- Pressure tube of an air cylinder: 100 mm bore, 1.0 MPa, piston speed up to 0.7 m/s.
- Lengths from one datum, the face of the flange in front; y to the rear.
- Front cover: 110 outside, shoulder at y 42, centring land 104.9, O-ring 101 x 2 at y 45 to 47.6, male thread M104 x 1.5 to y 62.
- Piston: its rear bumper, a 72 x 48 ring, comes to y 247. Its nut, 35 over corners, and the rod's tail reach y 271. Its seal's groove starts at y 226 and its wear ring ends at y 242. From there it travels 150 mm forward.
- It lies in a trough with 58 mm to each side of the axis and must end before y 280.
- Port at the rear for an R 1/2 taper fitting, up whenever the barrel is screwed home on any cover.
- End thrust 7,850 N.
- Quantity: 300 a year.

Making tube and closed end in one piece saves a rear cover and its gasket. It is bored from a 6061-T6 billet, with bore, mouth and thread in one chucking so that the piston runs true to the cover. The bore is honed, hard anodised and polished for the seal.

With 110 mm outside the wall is 5 mm along the bore and 2.5 mm at the thread's relief, where 1.0 x 105 / (2 x 2.5) gives 21 MPa. The closed end is 30 mm long, from y 248 to 278, because the Rp 1/2 port needs that width. A 44 mm recess in it takes the piston nut and lets air in where the bumper can't cover it. Its end wall is 4 mm.

The mouth opens to 106.2 mm so the O-ring enters without being cut. Spanner flats, 100 mm across, lie behind the bore, where the end is thick. The port is cut on a keyed timing plug.

The model, in build123d:

```python
"""Barrel. z is the brief's y, from the same datum, and -y points up."""

import math
from build123d import *

BORE = 100
LEAD = 1  # chamfer of the rear edge, and the thread's length past the cover's end
EDGE = 0.5  # lead-in of a drilled hole unless told otherwise; the port has none
DRILL_POINT = 140
FINE = 1.5  # pitch of all fine threads
RELIEF_W = 3
BARREL_D, BARREL_END, REAR_PORT_Y = 110, 278, 263
PORT_D = 20.955
PORT_DRILL_D = 18.6
PORT_SPOT_D, PORT_SPOT = 22, 1.2  # the mouth is sunk under the round outside, so that the first thread is whole
PORT_TAP, PORT_DRILL, PASSAGE_D, PASSAGE_DEPTH = 18, 23, 10, 35
COVER_L = 42
COVER_END = 62
CASE_THREAD, MOUTH_D, MOUTH_L, MOUTH_TAPER = 104, 105, 7, 5  # M104 x 1.5, timed to the port in both pieces, so that any barrel fits any cover
MOUTH_LEAD_D = 106.2
MOUTH_LEAD = 1.5
BORE_FLOOR, AIR_RECESS_D, AIR_RECESS_END = 248, 44, 274
HONE_RELIEF_D = 100.8  # the hone runs out in it, 3 behind the wear ring
BARREL_AF, BARREL_FLAT_L, FLAT_R = 100, 20, 10  # spanner flats on barrel and rod cover
HIGH = (Align.CENTER, Align.CENTER, Align.MAX)
SIDES = (-1, 1)


def slope(degrees):
    return math.tan(math.radians(degrees))


def point_of(d):
    """Height of a drill's point."""
    return d / 2 / slope(DRILL_POINT / 2)


def pair(x, y=0):
    return [(side * x, y) for side in SIDES]


def half_section(*points):
    """Half the section of a round piece about Z, from (diameter, z) corners."""
    with BuildSketch(Plane.XZ) as section:
        Polygon(*[(d / 2, z) for d, z in points], align=None)
    return section.sketch


def drilled(d, depth, lead=EDGE):
    """A blind hole down from z = 0 that ends in the drill's point."""
    mouth = [(d + 2 * lead, 0), (d, -lead)] if lead else [(d, 0)]
    with BuildPart() as hole:
        revolve(half_section((0, 0), *mouth, (d, -depth), (0, -depth - point_of(d))), Axis.Z)
    return hole.part


def air_port(offset=0):
    """An Rp 1/2 port down from the barrel's outside, and its passage into the air recess, offset to the rear."""
    with BuildPart() as port:
        add(drilled(PORT_SPOT_D, PORT_SPOT, lead=0))
        Cylinder(PORT_D / 2, PORT_TAP, align=HIGH)
        Cylinder(PORT_DRILL_D / 2, PORT_DRILL, align=HIGH)
        with Locations((0, offset)):
            Cylinder(PASSAGE_D / 2, PASSAGE_DEPTH, align=HIGH)
    return port.part


PORT_UP = dict(x_dir=(1, 0, 0), z_dir=(0, -1, 0))

relief = COVER_END + LEAD
with BuildPart() as barrel:
    revolve(half_section((MOUTH_LEAD_D, COVER_L), (BARREL_D, COVER_L), (BARREL_D, BARREL_END - LEAD), (BARREL_D - 2 * LEAD, BARREL_END), (0, BARREL_END),
                         (0, AIR_RECESS_END), (AIR_RECESS_D, AIR_RECESS_END), (AIR_RECESS_D, BORE_FLOOR), (BORE, BORE_FLOOR),
                         (BORE, relief + RELIEF_W + MOUTH_TAPER), (CASE_THREAD - FINE, relief + RELIEF_W), (MOUTH_D, relief + RELIEF_W), (MOUTH_D, relief),
                         (CASE_THREAD, relief), (CASE_THREAD, COVER_L + MOUTH_L), (MOUTH_D, COVER_L + MOUTH_L), (MOUTH_D, COVER_L + MOUTH_LEAD)), Axis.Z)
    with Locations((0, 0, BORE_FLOOR)):
        Cylinder(HONE_RELIEF_D / 2, RELIEF_W, align=HIGH, mode=Mode.SUBTRACT)
    with BuildSketch(Plane.XZ):
        with Locations(*pair(BARREL_AF / 2 + 2 * FLAT_R, BARREL_END)):
            RectangleRounded(4 * FLAT_R, 2 * (BARREL_FLAT_L + FLAT_R), FLAT_R)
    extrude(amount=BARREL_D / 2, both=True, mode=Mode.SUBTRACT)
    with Locations(Plane((0, -BARREL_D / 2, REAR_PORT_Y), **PORT_UP)):
        add(air_port(), mode=Mode.SUBTRACT)

result = barrel.part
```
